- Screens one side wall of the lift-out debris basket in a pool cleaner: leaves and grit of 0.2 mm and up stay in.
- Basket wall: PP. Its flat inner face is 73 mm wide.
- Datum: middle of the window field. Four windows in two columns, each 29 mm wide, columns 34 mm apart. The lower row runs from -55 to -3 mm, the upper from +4 to +55 mm.
- Water flows from inside the basket outward, at about 0.13 m/s when clean. Clogged, the pressure across it may reach 0.1 bar.
- Rinsed with a hose after each use; chlorinated water and sun.
- Quantity: 100,000 a year.

Woven polyester with 180 micron openings stops 0.2 mm grit, and the weave rinses clean more easily than a felt. One panel covers all four windows, so there is one piece to place and weld and not four.

It lies on the wall's inner face, where the flow presses it against the frame. At 0.1 bar a 29 × 52 mm window carries 0.01 × 29 × 52 = 15 N, which the bars round it take; the weld is not peeled.

The panel is 69 × 120 mm. That gives 3 mm of overlap at the sides, where the flat face ends soon after, and 5 mm above and below. The corners are rounded to 3 mm so that they do not lift. It is 0.4 mm thick, cut on a heated die that seals the edge against fraying.

CAD program (CadQuery, mm):

```python
"""Side mesh."""

import cadquery as cq

BASKET_WINDOWS, MESH = ((46, 98), (105, 156)), 0.4
BASKET_SIDES = {"front": (180, (146, 0), 3, 48, 54), "side": (90, (192.5, 95), 2, 29, 34), "rear": (0, (275, 0), 3, 35, 40)}  # way out, middle, windows, their width and pitch

name = "side"
_, _, count, width, pitch = BASKET_SIDES[name]

mesh = (
    cq.Workplane("XY")
    .rect((count - 1) * pitch + width + 6, BASKET_WINDOWS[1][1] - BASKET_WINDOWS[0][0] + 10)
    .extrude(MESH)
    .edges("|Z")
    .fillet(3)
)

result = mesh
```
